- One of two upright sides of the pedestal that carries a 200 kg welding arm of 2 m reach on a mobile chassis.
- It stands on a steel floor sheet, 425 mm above the ground, directly over a chassis rail 80 mm wide. The rail's centre is 200 mm from the arm's axis.
- It carries a steel top plate whose underside is at 526 mm. That plate runs from 215 mm ahead of the axis to 280 mm behind it, and is milled flat before it is welded on.
- Two cross webs meet its inner face, 130 mm ahead of the axis and 200 mm behind it.
- Worst case: the arm stops hard to one side with 2,900 N m, which puts about 8 kN on one rib.
- Needed: 120 a year.

Strength hardly matters here. A plate 465 mm long and 12 mm thick takes 8 kN at 1.4 MPa. What counts is that the top doesn't rock, because the arm reaches two metres and magnifies any movement.

I therefore use a full-height rectangle with no openings, 465 × 101 × 12 mm, and centre it over the rail so that the load goes into the rail and not into the open floor sheet beside it. It stops 15 mm short of the top plate at each end, which leaves a ledge for the weld to run round.

S235 welds easily to floor, webs and top. The laser cuts it to size in one pass. Its edges need no machining: if the two ribs, 400 mm apart, differ by 0.3 mm in height, the arm leans by a steady 1.5 mm at two metres, and that drops out when it finds its work from where the chassis stands. But the seat above is milled before welding, so the welds can pull it out of flat. Before the arm's bolts are tightened, try under its base with a feeler gauge and shim any gap, so that it can't rock.

The model, in build123d:

```python
"""Pedestal rib. y runs backward from the arm's axis and z up from the ground; x starts at the rib's own face, not at the arm's axis."""

from build123d import *

BASE_Z = 550
ADD = Mode.ADD
CUT = Mode.SUBTRACT
ACROSS = {"X": Plane.YZ, "Y": Plane.XZ, "Z": Plane.XY}
CENTRE = [(0, 0)]
LEAD_IN = 0.6                              # chamfer at the mouth of a seat


def spot(axis, level, at=(0, 0)):
    u, v = at
    return Vector({"X": (level, u, v), "Y": (u, level, v), "Z": (u, v, level)}[axis[-1]])


def toward(side):
    return spot(side, -1 if side[0] == "-" else 1)


def facing(side, level, at=(0, 0)):
    """The place at that level whose z points to that side."""
    return Plane(spot(side, level, at), x_dir=ACROSS[side[-1]].x_dir, z_dir=toward(side)).location


def places(side, level, points):
    return [facing(side, level, at) for at in points]


def outline(*corners):
    """A sketch through corners (u, v), or (u, v, radius) where they are rounded."""
    with BuildSketch() as shape:
        Polygon(*[c[:2] for c in corners], align=None)
        for u, v, radius in [c for c in corners if len(c) > 2]:
            fillet(shape.vertices().sort_by_distance((u, v, 0))[0], radius)
    return shape.sketch


def oblong(u0, u1, v0, v1, radius=0):
    return outline(*[(*c, radius) if radius else c for c in ((u0, v0), (u1, v0), (u1, v1), (u0, v1))])


def pad(plane, sketch, start, end, mode=ADD, draft=0):
    """Extrudes a sketch on a plane, from start to end along its normal."""
    way = plane.z_dir * (1 if end > start else -1)
    faces = [plane.offset(start) * face for face in sketch.faces()]
    faces = [face if face.normal_at().dot(way) > 0 else -face for face in faces]
    extrude(faces, amount=abs(end - start), dir=way, taper=draft, mode=mode)


def slab(axis, sketch, start, end, mode=ADD, draft=0):
    turn = -1 if axis == "Y" else 1
    pad(ACROSS[axis], sketch, turn * start, turn * end, mode, draft)


def rods(axis, d, start, end, points=CENTRE, mode=ADD):
    with Locations(*places("+" + axis, (start + end) / 2, points)):
        Cylinder(d / 2, abs(end - start), mode=mode)


def turned(profile, axis="Z", at=(0, 0), mode=ADD):
    """Revolves corners (radius, level) about an axis."""
    place = facing("+" + axis, 0, at)
    revolve(place * (Plane.XZ * outline(*profile)), Axis(place.position, toward(axis)), mode=mode)


def machine(cuts):
    for cut in cuts:
        axis, out = cut.side[1], 1 if cut.side[0] == "+" else -1
        if cut.kind == "flat":
            slab(axis, oblong(*cut.at, cut.d), cut.top, cut.bottom, CUT)
        elif cut.kind == "seat":
            r = cut.d / 2
            for at in cut.at:
                turned([(0, cut.top), (r + LEAD_IN, cut.top), (r, cut.top - out * LEAD_IN), (r, cut.bottom), (0, cut.bottom)], axis, at, CUT)
        else:
            rods(axis, cut.d, cut.top, cut.bottom, cut.at, CUT)


FLOOR_Z = 425
PEDESTAL, PEDESTAL_THICK, RIB_THICK = (-215, 215, -215, 280), 24, 12
sketch = oblong(PEDESTAL[2] + 15, PEDESTAL[3] - 15, FLOOR_Z, BASE_Z - PEDESTAL_THICK)
thickness = RIB_THICK
cuts = ()

with BuildPart() as part:
    slab("X", sketch, 0, thickness)
    machine(cuts)

result = part.part
```
